A dog-leash clip has an aluminium eye that swivels on a steel pin against an aluminium frame. Three of these washers keep the surfaces apart: one between frame and eye, and two between the eye and a steel collar.
- Pin: 5 mm.
- Seats: the frame's boss is 9 mm across and the collar 8.6 mm; the eye's flats are at most 5.7 mm wide across its bar.
- Along the pin, 2.75 mm is left for all three, of which 0.1 to 0.5 mm must remain as play.
- The two at the collar carry up to 4 kN, and must still let the eye turn under a light pull.
- They run wet and muddy, without oil.
- 300,000 a year, all alike.

Three washers of 0.8 mm take up 2.4 mm and leave 0.35 mm of play, near the middle of the allowed range.

The hole is 5.2 mm, loose on the 5 mm pin. The outside is 8.6 mm, which matches the collar and stays within the 9 mm boss. The eye's flat is narrower and carries only part of the washer, so the dent that 4 kN leaves there has to be tested.

Stainless 304 needs no coating that the turning would wear off. At 300,000 a year a flat ring is a stamping: one die pierces and blanks it from strip, and tumbling takes off the burr that would otherwise scratch the anodised seats. The 1.7 mm rim is about twice the thickness, so it blanks cleanly.

The part in FreeCAD (millimetres):

```python
"""Washer."""

import FreeCAD as App
import Part
from FreeCAD import Vector

WASHER_D, WASHER_HOLE, WASHER_T = 8.6, 5.2, 0.8

washer = Part.makeCylinder(WASHER_D / 2, WASHER_T).cut(
    Part.makeCylinder(WASHER_HOLE / 2, WASHER_T)
)

result = washer
Part.show(result)
```
